Inside a lift column, a pair of pillars holds a 30 mm thick bearing block away from an end plate, with a gear motor hanging in the space between. Heights are from the plate. The motor reaches 128 mm from the block toward the plate and needs 10 mm more for its cable. Screw heads stand 3 mm high on the block, and right above them the screw heads of the lift's nut come down to 180 mm. Plate and block have holes for M8 screws, 32 mm to either side of the motor's axis. The motor's flange is 45 mm square, with its sides facing the pillars. The screw pushes the block toward the plate with up to 1,750 N. It is dry and greasy inside. Make 600 a year.

The pillar's length has a window. The motor and cable ask for at least 138 mm, and the nut allows at most 180 − 3 − 30 = 147 mm. At 140 mm there is room at both ends.

The diameter has a limit too. From the pillar's centre to the motor's flange is 32 − 22.5 = 9.5 mm. Bright bar of 15.875 mm leaves 1.5 mm there, and, inside the chamfer, a 3.4 mm ring of steel round each M8 thread to seat on.

Load hardly matters: half of 1,750 N on the 148 mm² round the thread is 6 MPa.

So the part stays plain: free-cutting steel bar, faced to length, chamfered 0.5 mm and tapped M8 at both ends, 20 mm deep. Only the length needs care, since the two pillars of a pair set the block square to the plate. Zinc plating keeps off rust.

CAD program (CadQuery, mm):

```python
"""Drive pillar."""

import cadquery as cq

PITCH = {3: 0.5, 4: 0.7, 5: 0.8, 6: 1, 8: 1.25, 10: 1.5}
TAP_DRILL = {3: 2.5, 4: 3.3, 5: 4.2, 6: 5, 8: 6.8, 10: 8.5}
PILLAR_D = 15.875
PILLAR_L = 140


def tapped(body, end, m, depth):
    """Blind threads, drilled three pitches deeper."""
    return body.faces(end).workplane().cboreHole(TAP_DRILL[m], m, depth, depth + 3 * PITCH[m])


def pillar_thread(m):
    return 2 * m + 4


d = PILLAR_D
length = PILLAR_L
m = 8

rod = cq.Workplane("XY").circle(d / 2).extrude(length).edges("%CIRCLE").chamfer(0.5)
for end in ("<Z", ">Z"):
    rod = tapped(rod, end, m, pillar_thread(m))

result = rod
```
